Design the lid frame of a fish grill basket that opens at its front end and locks on its handles.

Datum: the centre of the hinge bar, x along the basket.
- Hinge bar: 4 mm round, straight for 40 mm, part of a closed loop, so nothing threads on from an end. The lid folds back 180° and can't be unhooked once assembled. Assembly comes last, after any finishing.
- Lower frame: 4 mm wire, 70 mm either side of the axis at x = 141, 14.5 mm at x = 299, then parallel legs. The lid lies on it.
- Nine 2.2 mm ribs are fixed on top.
- Locking ring: 37 x 12 mm inside with round ends, closed round both handles at x = 376. Only friction holds it, so the lid must push up into it with about 25 N. Opened, its front face waits at x = 410.

Turned over, the lid carries an 8 N fish at up to 300 °C. Yearly need: 50,000.

The lid has to be hinge, frame and spring, and one 4 mm wire can be all three. It is drawn S355, bent on a 3D CNC bender, then plated with nickel and chromium.

Each end curls down and back into an eye round the bar. The eyes start 36 mm apart to fit between the bar's corners, and from there the sides run out at 37° to meet the lower frame's bow. At that angle the bar measures 5.0 mm along the eye, so the eye is 5.4 mm high inside and longer than that. It is made with a 5 mm gap, hooked on, and pinched to about 1.5 mm, which the bar can't pass.

The sides lie flat as far as x = 312. There the handle is cranked up, so that it bears on the lower handle and reaches the ring 6.9 mm above it, centre to centre. The drawing shows it locked; it is bent 5° steeper, and that makes the push. From x = 381 the tip turns up another 6° to keep the ring from creeping off. It ends near x = 401, clear of the waiting ring.

CAD program (CadQuery, mm):

```python
"""Upper frame."""

from math import cos, radians, sin, sqrt, tan
import cadquery as cq

END_CHAMFER = 0.3  # free ends are deburred
FRAME_WIRE = 4  # of this frame and of the lower one
SWEEP_R = 12
SHOULDER_ANGLE = 30
NECK_X = 299
HANDLE_R = 14.5
EYE_SPACING = 36
UPPER_NOSE_ANGLE = 37
UPPER_BOW_R = 220
SHORT_HANDLE_X = 385
EYE_R = 4.7
EYE_PLAY = 0.4  # all round the nose bar
EYE_AHEAD = 1.5  # of the nose bar, which lies askew in it
EYE_LEAN = 10
EYE_WRAP = 205
EYE_TAIL = 9
CRANK_X = 312
CRANK_R = 20
TIP_X = 381
TIP_ANGLE = 6  # behind the ring the tip turns up: the ring must press it down 2 mm to come off
RING_WIRE = 3
RING_R = 7.5
RING_SIDE = 25
RING_X = 376
STACK = 2 * sqrt((RING_R - (RING_WIRE + FRAME_WIRE) / 2) ** 2 - (HANDLE_R - RING_SIDE / 2) ** 2)  # of the handles in it


def far_side(nose_width, nose_angle):
    """Corners of a frame's side: the nose, the bow where nose and shoulder lines meet, and the neck."""
    front, rear = tan(radians(nose_angle)), tan(radians(SHOULDER_ANGLE))
    x = (HANDLE_R + NECK_X * rear - nose_width / 2) / (front + rear)
    return [(0, nose_width / 2), (x, nose_width / 2 + x * front), (NECK_X, HANDLE_R)]


def upper_points():
    """Ends of the straight lengths, from one eye round the short handle to the other."""
    corners = [*far_side(EYE_SPACING, UPPER_NOSE_ANGLE), (CRANK_X, HANDLE_R)]
    nose, bow, neck, crank = (cq.Vector(x, y, FRAME_WIRE + EYE_PLAY * (1 - x / CRANK_X)) for x, y in corners)
    ahead = (bow - nose).normalized()
    nose = nose - ahead * EYE_AHEAD
    rise = (STACK - crank.z) / (RING_X - CRANK_X)
    tip = crank + cq.Vector(1, 0, rise) * (TIP_X - CRANK_X)
    turn = radians(TIP_ANGLE)
    end = tip + cq.Vector(cos(turn) - rise * sin(turn), 0, sin(turn) + rise * cos(turn)) * (SHORT_HANDLE_X - TIP_X)

    upright = cq.Plane(origin=nose, xDir=ahead, normal=ahead.cross(cq.Vector(0, 0, 1)))
    eye = upright.rotated((-EYE_LEAN, 0, 0))
    wrap = radians(EYE_WRAP)
    x, y = -EYE_R * sin(wrap), EYE_R * (cos(wrap) - 1)
    points = [
        eye.toWorldCoords((x - EYE_TAIL * cos(wrap), y - EYE_TAIL * sin(wrap), 0)),
        eye.toWorldCoords((x, y, 0)),
        nose,
    ]

    line = [nose, bow, neck, crank, tip, end]
    radii = [UPPER_BOW_R, SWEEP_R, CRANK_R, CRANK_R]
    for before, corner, after, radius in zip(line, line[1:], line[2:], radii):
        inward, outward = (corner - before).normalized(), (after - corner).normalized()
        setback = radius * tan(inward.getAngle(outward) / 2)
        points += [corner - inward * setback, corner + outward * setback]
    points.append(end)
    return points + [cq.Vector(p.x, -p.y, p.z) for p in reversed(points)]


def upper_path(points):
    """Straight lengths joined by tangent arcs."""
    edges = []
    for i in range(0, len(points), 2):
        start, stop = points[i], points[i + 1]
        edges.append(cq.Edge.makeLine(start, stop))
        if i + 2 < len(points):
            edges.append(cq.Edge.makeTangentArc(stop, stop - start, points[i + 2]))
    return cq.Wire.assembleEdges(edges)


points = upper_points()
path = upper_path(points)
diameter = FRAME_WIRE

wire = (
    cq.Workplane(cq.Plane(origin=points[0], normal=points[1] - points[0]))
    .circle(diameter / 2)
    .sweep(path, transition="transformed")
)

result = wire.faces("%PLANE").edges().chamfer(END_CHAMFER)
```
